Drive a 2 kg model racing boat at about 25 km/h from a shaft turning at 10,000 rpm.

- Shaft: 4 mm, anticlockwise seen from astern when going ahead. It stands 16.5 mm out of a drive dog's face, and M4 thread begins 9 mm from that face. A nut behind the propeller needs 5.5 mm of the shaft.
- Dog: a cross tooth 3 mm wide and 2 mm high on a 9 mm body.
- Thrust 15 N; torque 0.11 N m running, 0.17 N m peak.
- The leg's arm passes above, at least 27 mm from the shaft's axis. A fin stands just ahead.
- It runs half out of the water, in ponds with weed and grit, and owners will replace it.
- 1,500 a year, plus spares.

At 10,000 rpm, a 55 mm pitch advances 9.2 m/s. Against 6.9 m/s (25 km/h) that leaves 24% for slip. Two left-handed blades of 42 mm diameter keep at least 6 mm clear of the arm.

Twisted blades at this volume are best injection moulded. PA6-GF30 has the stiffness for thin blades. Each has a flat driving face and a cambered back, thinning from about 2.3 mm at the hub to 1 mm at the tip. Running half out of the water, one blade at a time carries the whole thrust and torque: about 19 N at peak, 10 mm out from the hub. On a root section of 5.2 mm³ that is some 37 MPa, under half this nylon's strength when wet. The blades rake aft, away from the fin.

The hub is 9 mm across and 11 mm long, which covers the start of the thread and leaves the nut its 5.5 mm. A slot 3.2 mm wide and 2.2 mm deep takes the dog's tooth, so torque does not depend on the nut's grip.

The part in CadQuery (millimetres):

```python
"""Propeller."""

import math
import cadquery as cq

SHAFT_D = 4
DOG_TOOTH = (3, 2)
PROP_D = 42
PROP_PITCH = 55
HUB_D = 9
HUB_LENGTH = 11
PROP_BLADE = [(3, 9, 2.4), (6, 10.5, 2.2), (9, 11.5, 1.8), (12, 12, 1.4), (15, 11.5, 1.2), (18, 9.5, 1.05), (20, 6.4, 1), (PROP_D / 2, 3, 1)]   # (radius, chord, thickness)
PROP_RAKE, PROP_EDGE, HUB_DRAFT = 0.5, 0.5, 0.12


def blade_lie(radius):
    """The height of a blade's middle, and its slope, at a radius. The propeller is left-handed; its pitch is eased at the root."""
    return HUB_LENGTH / 2 + PROP_RAKE * max(radius - 4, 0), -min(PROP_PITCH / (2 * math.pi * radius), 1.2)


def dog_slot():
    """The slot for the 3 mm drive dog."""
    return cq.Workplane("XY").box(DOG_TOOTH[0] + 0.2, HUB_D + 1, 2 * DOG_TOOTH[1] + 0.4)


def blade_section(place, chord, thick):
    """A flat driving face, and a cambered back that runs down to a narrow land at each edge."""
    a, e, back = chord / 2, PROP_EDGE / 2, (PROP_EDGE - thick) * 4 / 3 - PROP_EDGE / 2
    return cq.Wire.assembleEdges([
        cq.Edge.makeLine(place(-a, e), place(a, e)),
        cq.Edge.makeLine(place(a, e), place(a, -e)),
        cq.Edge.makeBezier([place(a, -e), place(0.8 * a, back), place(-0.8 * a, back), place(-a, -e)]),
        cq.Edge.makeLine(place(-a, -e), place(-a, e)),
    ])


def half_hub(bottom_r, top_r):
    """The +x half of a tapered hub."""
    return (
        cq.Workplane("YZ")
        .polyline([(0, 0), (-bottom_r, 0), (-top_r, HUB_LENGTH), (0, HUB_LENGTH)])
        .close()
        .revolve(180, (0, 0, 0), (0, 1, 0))
    )


def propeller_moulding():
    """The propeller before its bore is cored and drilled."""
    sections = []
    for radius, chord, thick in PROP_BLADE:
        middle, slope = blade_lie(radius)
        k = math.hypot(1, slope)
        sections.append(blade_section(lambda u, v: cq.Vector(radius, u / k, middle + slope * u / k + v * k), chord, thick))
    blade = cq.Workplane(obj=cq.Solid.makeLoft(sections))

    middle, slope = blade_lie(SHAFT_D / 2)
    parting = cq.Plane(origin=(0, 0, middle), xDir=(1, 0, 0), normal=(0, -slope, 1))
    above = cq.Workplane(parting).rect(60, 60).extrude(30)
    below = cq.Workplane(parting).rect(60, 60).extrude(-30)

    # the hub's draft runs both ways from the blade
    upper = half_hub(HUB_D / 2, HUB_D / 2 - HUB_DRAFT).intersect(above)
    lower = half_hub(HUB_D / 2 - HUB_DRAFT, HUB_D / 2).intersect(below)
    half = upper.union(lower).union(blade)

    return half.union(half.rotate((0, 0, 0), (0, 0, 1), 180)).cut(dog_slot())


PROP_BORE = ((0, 0, HUB_LENGTH), SHAFT_D + 0.1, HUB_LENGTH)
blank = propeller_moulding()

place, d, depth = PROP_BORE
result = blank.cut(cq.Workplane("XY", origin=place).circle(d / 2).extrude(-depth))
```
